A robot barista's gripper closes two of these on a portafilter's handle, which tapers from 32 mm at the butt, next to the gripper, to 26 mm over 90 mm, and must not slip when a 1 kg portafilter hangs head down or is knocked out. Each sits on an aluminium plate of 90 × 46 × 3 mm with eight 4 mm holes, 24 mm apart lengthwise and 32 mm across, widened to 7 mm at the back, and two M3 screws on the centre line, 60 mm apart, that a key has to reach from the front. The backs of the two plates stand 80 mm apart when open and can close to 50 mm, each jaw presses with 50 N, handles are hot and wet, and 3,000 pads are used a year.

Heat, water and grip point to silicone. Glue alone could peel, so it is moulded onto the plate and flows through the eight holes, where the wider backs hold it like rivets.

The pad rises to 22 mm from the plate's back and is hollowed to the handle's own cone. It grips the butt with the plates 60 mm apart, which leaves 10 mm of closing travel in reserve. Open, the rims are 80 − 44 = 36 mm apart, enough for the 32 mm butt.

The hollow narrows away from the gripper, so a hanging portafilter wedges itself tighter. Friction at 0.5 adds 2 × 50 × 0.5 = 50 N against 10 N of weight. That covers hanging only: a knock strikes the head from the side and levers the handle in the hollow, so knocking out with a wet handle has to be tried on a first pair before the pads are ordered. The silicone is at least 11 mm thick under the handle, except at two 8 mm wells that lead a key to the screws. The sides lean by 5° to leave the mould.

The model, in CadQuery:

```python
"""Handle pad. Moulded onto its primed plate, and riveted to it through the countersunk holes. Hollowed to the handle's taper, butt toward the wrist: there the pair opens to 52 and shuts to 22."""

import cadquery as cq

PAD_L = 90
PAD_W = 46
PAD_H = 22
PAD_T = 14
HANDLE_BUTT, HANDLE_NECK = 32, 26  # the tapered handle of the 58 mm portafilter that goes with the hand
PAD_PLATE_T, PAD_RIM, PAD_SCREWS, PAD_WELL = 3, 0.8, 60, 8
PAD_KEY_D, PAD_KEY_HEAD, PAD_KEY_GRID = 4, 7, (24, 32, 4, 2)


def spun(outline):
    """A solid of revolution about z from (radius, z) corners."""
    return cq.Workplane("XZ").polyline(outline).close().revolve(360, (0, 0), (0, 1)).val()


def pad_sketch(inset=0.0):
    return cq.Sketch().rect(PAD_L - 2 * inset, PAD_W - 2 * inset).vertices().fillet(3.5 - inset)


handle = (
    cq.Workplane("XZ", origin=(0, 0, PAD_T + HANDLE_BUTT / 2))
    .polyline([(-PAD_L / 2, 0), (-PAD_L / 2, HANDLE_BUTT / 2), (PAD_L / 2, HANDLE_NECK / 2), (PAD_L / 2, 0)])
    .close()
    .revolve(360, (0, 0), (1, 0))
)

well = spun([(0, 0), (PAD_WELL / 2, 0), (PAD_WELL / 2 + 0.4, PAD_H), (0, PAD_H)])
wells = (
    cq.Workplane("XY", origin=(0, 0, PAD_PLATE_T))
    .pushPoints([(side * PAD_SCREWS / 2, 0) for side in (-1, 1)])
    .eachpoint(lambda place: well.moved(place))
)

key = spun([(0, 0), (PAD_KEY_HEAD / 2, 0), (PAD_KEY_D / 2, (PAD_KEY_HEAD - PAD_KEY_D) / 2), (PAD_KEY_D / 2, PAD_PLATE_T), (0, PAD_PLATE_T)])
keys = cq.Workplane("XY").rarray(*PAD_KEY_GRID).eachpoint(lambda place: key.moved(place))

pad = (
    cq.Workplane("XY", origin=(0, 0, PAD_PLATE_T))
    .placeSketch(pad_sketch(PAD_RIM))
    .extrude(PAD_H - PAD_PLATE_T, taper=5)
    .cut(handle)
    .cut(wells)
    .union(keys)
)

result = pad
```
